The socket flap of an outdoor car charger needs a safety notice that people read before they open it. Datum: socket axis; x toward the hinge, y up, mm.

The flap's outer face is flat plastic from x −47 to 47 and y −38 to 66, with rounded edges beyond that. Drivers put a finger behind the upper edge, so keep everything above y 45 clear. The notice needs at least 70 × 50 of printed area. It gets sun, rain and wiping, from −30 to 50 °C, and nobody should be able to pick it off easily by a corner. It is put on by hand at the end of the line. 20,000 a year.

Polyester film stands sun and wiping better than paper, and its own adhesive suits a flat plastic face. It is cut on a steel-rule die.

The label is a rectangle of 73 × 54.5 mm, from x −35 to 38 and y −12.5 to 42. That gives the printed area and stays 3 mm below the zone where fingers work. Its edges keep well inside the flat face, so none of the film has to bend over the flap's rounded rim, where it would lift.

The corners are rounded to 1.5 mm, because a sharp corner is the first to peel. At 0.2 mm the film is stiff enough to place by hand without creasing.

CAD program (build123d, mm):

```python
"""Warning label."""

from build123d import *

DRAFT = 0.6
LABEL = 0.2


def oblong(xs, ys, r=0):
    with BuildSketch() as sketch:
        with Locations((sum(xs) / 2, sum(ys) / 2)):
            Rectangle(xs[1] - xs[0], ys[1] - ys[0])
        if r:
            fillet(sketch.vertices(), r)
    return sketch.sketch


def prism(outline, zs, draft=DRAFT):
    """The outline at the first level, narrowing toward the second."""
    with BuildPart() as solid:
        with BuildSketch(Plane.XY.offset(zs[0])):
            add(outline)
        extrude(amount=zs[1] - zs[0], taper=draft)
    return solid.part


xs = (-35, 38)
ys = (-12.5, 42)
zs = (0, LABEL)
r = 1.5
draft = 0

result = prism(oblong(xs, ys, r), zs, draft)
```
